This part is the floor of a robot's left hip: two servos stand on it, and the leg's lower pivot is below. The datum is the vertical swing axis on the standing face, with X outward.

- Swing servo base: X = ±6, Y = −16.7 to 5.8. Its lead leaves the +Y end, 4.5 mm up.
- Lift servo: stands on X = 6 to 18; its case spans Y = −14.4 to 8.1. An ear, 12 × 2.5 mm, reaches 4.65 mm down at (12, 2.75). A lead, 3.6 × 1.2 mm, leaves downward at (12, −9.9).
- M2 posts, 22 mm long, stand at (22, −2) and (−10, −2), with raised countersunk screws from below. An upper cheek, screwed to their tops, clamps both servos, 22.5 mm high as they stand, onto this floor and centres the swing servo's gear tower.
- Pivot on the axis: a 4.4 mm bush whose end lies at Z = −7.5, clamped by a 3 mm thread-forming screw that reaches Z = −0.8. A fixed plate begins at Z = −9.2.
- Loads: 6 N sideways at the pivot, 0.18 N m from the lift servo.
- No rattle, no hand fitting. 3,000 a year.

Seats, rim and pivot boss in one piece make this an ABS injection moulding. The floor is 3.5 mm thick and reaches back under the whole swing servo. Its outline stops short of (12, −9.9), so the lift servo's lead drops past the edge.

A 2 mm rim locates the swing servo's base and stays below its lead. It is open toward the lift servo, because the two cases touch. The ear drops into a slot with 0.15 mm of play. Crush ribs, 0.04 mm tight, take up the play in the slot and across the rim. Lengthwise the rim leaves 0.3 mm at each end of the swing servo, without ribs; there the upper cheek's clamp keeps it still.

The boss is 7 mm in diameter and ends at Z = −8.5, 0.7 mm above the fixed plate. A seat 4.5 mm wide and 1 mm deep centres the bush. Above it the screw cuts its own thread in a tapered pilot of about 2.4 mm, over 6.7 mm. The 6 N load acts about 7 mm below the floor: 43 N mm on 33 mm³, or 1.3 MPa.

The part in CadQuery (millimetres):

```python
"""Lower cheek left."""

import math
import cadquery as cq

SHEET = 3  # the robot's acrylic sheet; this part is ABS
M2_HOLE = 2.2
DRAFT = 1
LEAD_IN = 0.3
SERVO_L = 22.5
SERVO_W = 12
SERVO_R = 0.8
SHAFT_END = 5.8  # from the shaft to the near end of the case
SERVO_MID = SERVO_L / 2 - SHAFT_END
EAR_Z = 15.9
EAR_T = 2.5
LIFT_X = SERVO_W
SERVO_BACK = SHEET / 2 - EAR_Z  # Y of the lift servo's base
POST_PITCH = 32
POST_Y = -2
POSTS = [(LIFT_X / 2 + way * POST_PITCH / 2, POST_Y) for way in (1, -1)]
LOWER_T = 3.5
SEAT_PLAY = 0.15  # round each servo, between the ribs
RIB_R, RIB_CRUSH, RIB_RAMP = 0.6, 0.04, 0.5  # crush ribs in every seat take up that play
EAR_RIB_X = 4.2
RIM_RIB_YS = (3.8, -14.5)
SINK_D = 3.8
CHEEK_FRONT = [(11, -5, 6), (25, -5, 3), (25, 6.3, 5.5), (9, 6.3, 12), (-3.5, 10, 8), (-13, 2, 4), (-13, -4.5, 3)]  # x, y, radius
LOWER_BACK = [(-7.8, -8, 3), (-7.8, -18.7, 2), (7.8, -18.7, 2), (7.8, -9, 2)]  # carries the whole swing servo
RIM_W, RIM_H, RIM_ROOT, RIM_GAP = 1.2, 2, 0.3, 7  # round the swing servo's base
RIM_END_PLAY = 0.3  # takes a case of 23
BOSS_D, BOSS_L, BOSS_PILOT, BOSS_SEAT_D, BOSS_SEAT_L = 7, 5, 2.4, 4.5, 1  # lower pivot, with a seat that centres the bush
BUSH_CHAMFER = 0.15
UP = (True, True, False)


def cheek_outline(back):
    corners = CHEEK_FRONT + back
    points = [c[:2] for c in corners]
    outline = cq.Sketch().polygon([*points, points[0]])
    for x, y, radius in corners:
        outline = outline.vertices(cq.selectors.NearestToPointSelector((x, y, 0))).fillet(radius).reset()
    return outline


def rounded_box(width, length, height, radius):
    return cq.Workplane("XY").box(width, length, height, centered=UP).edges("|Z").fillet(radius)


EAR_SLOT = (LIFT_X, SERVO_BACK + EAR_Z + EAR_T / 2)


def inner_face(cheek):
    """The face on which the servos stand."""
    return cheek.faces("+Z").faces("<Z").val()


def servo_seat():
    """The edge of the opening that takes the lift servo's ear."""
    x, y = EAR_SLOT
    return cq.selectors.BoxSelector((x - 7, y - 2, -0.01), (x + 7, y + 2, 0.01))


def rib_at(x, y, angle):
    """The centre of the crush rib that bears on a servo at x, y, from the side at that angle."""
    reach = RIB_R - RIB_CRUSH
    return (x + reach * math.cos(math.radians(angle)), y + reach * math.sin(math.radians(angle)))


EAR_RIBS = [rib_at(EAR_SLOT[0] + SERVO_W / 2, EAR_SLOT[1], 0),
            *[rib_at(EAR_SLOT[0] + s * EAR_RIB_X, EAR_SLOT[1] + t * EAR_T / 2, 90 * t) for s in (-1, 1) for t in (-1, 1)]]
RIM_RIBS = [rib_at(-SERVO_W / 2, y, 180) for y in RIM_RIB_YS]


def crush_ribs(centres, mouth, floor):
    """Round ribs from the floor of a seat to its mouth, where they run out in a ramp."""
    inward = math.copysign(1, floor - mouth)
    start = mouth + inward * LEAD_IN
    rib = (
        cq.Workplane("XZ")
        .polyline([(0, start), (RIB_R / 2, start), (RIB_R, start + inward * RIB_RAMP), (RIB_R, floor), (0, floor)])
        .close()
        .revolve(360, (0, 0, 0), (0, 1, 0))
        .val()
    )
    return cq.Workplane("XY").pushPoints(centres).eachpoint(lambda place: rib.moved(place))


boss_end = -LOWER_T - BOSS_L
cheek = cq.Workplane("XY").placeSketch(cheek_outline(LOWER_BACK)).extrude(-LOWER_T, taper=DRAFT)

# rim, open toward the lift servo
rim = (
    rounded_box(SERVO_W + 2 * (SEAT_PLAY + RIM_W), SERVO_L + 2 * (RIM_END_PLAY + RIM_W), RIM_H, SERVO_R + RIM_W)
    .cut(rounded_box(SERVO_W + 2 * SEAT_PLAY, SERVO_L + 2 * RIM_END_PLAY, RIM_H, SERVO_R))
    .translate((0, -SERVO_MID, 0))
    .cut(cq.Workplane("XY", origin=(SERVO_W / 4, SERVO_BACK - 0.5, 0)).box(SERVO_W, 2 * SERVO_L, RIM_H, centered=False))
    # gap beside the inner post
    .cut(cq.Workplane("XY", origin=(-SERVO_W / 2, POST_Y, 0)).box(SERVO_W / 2, RIM_GAP, RIM_H, centered=UP))
)
cheek = cheek.union(rim).faces(">Z").edges().chamfer(LEAD_IN)
rim_root = [edge for wire in inner_face(cheek).innerWires() for edge in wire.Edges()]
cheek = cheek.newObject(rim_root).fillet(RIM_ROOT)

boss = cq.Workplane("XY", origin=(0, 0, -LOWER_T)).circle(BOSS_D / 2).extrude(-BOSS_L, taper=DRAFT)
cheek = cheek.union(boss).edges(cq.selectors.NearestToPointSelector((0, 0, -LOWER_T))).fillet(0.8)
pilot = cq.Workplane("XY", origin=(0, 0, boss_end)).circle(BOSS_PILOT / 2 + 0.05).extrude(-boss_end, taper=DRAFT / 2)

# seat of the bush, and lead-ins for bush and screw
seat_end = boss_end + BOSS_SEAT_L
bush_seat = (
    cq.Workplane("XZ")
    .moveTo(0, boss_end)
    .lineTo(BOSS_SEAT_D / 2 + LEAD_IN, boss_end)
    .lineTo(BOSS_SEAT_D / 2, boss_end + LEAD_IN)
    .lineTo(BOSS_SEAT_D / 2, seat_end - BUSH_CHAMFER)
    .tangentArcPoint((-BUSH_CHAMFER, BUSH_CHAMFER))
    .lineTo(BOSS_PILOT / 2 + LEAD_IN, seat_end)
    .lineTo(BOSS_PILOT / 2 - LEAD_IN, seat_end + 2 * LEAD_IN)
    .lineTo(0, seat_end + 2 * LEAD_IN)
    .close()
    .revolve(360, (0, 0, 0), (0, 1, 0))
)
cheek = cheek.cut(pilot).cut(bush_seat)

ear_slot = rounded_box(SERVO_W + 2 * SEAT_PLAY, EAR_T + 2 * SEAT_PLAY, LOWER_T, 2 * SEAT_PLAY)
cheek = cheek.cut(ear_slot.translate((*EAR_SLOT, -LOWER_T))).edges(servo_seat()).chamfer(LEAD_IN)
cheek = cheek.union(crush_ribs(EAR_RIBS, 0, -LOWER_T)).union(crush_ribs(RIM_RIBS, RIM_H, 0))

underside = cq.Workplane(cq.Plane((0, 0, -LOWER_T), (1, 0, 0), (0, 0, -1)))  # its y runs along -Y
cheek = (
    cheek.copyWorkplane(underside)
    .pushPoints([(x, -y) for x, y in POSTS])
    .cskHole(M2_HOLE, SINK_D + 0.2, 90)
)

result = cheek
```
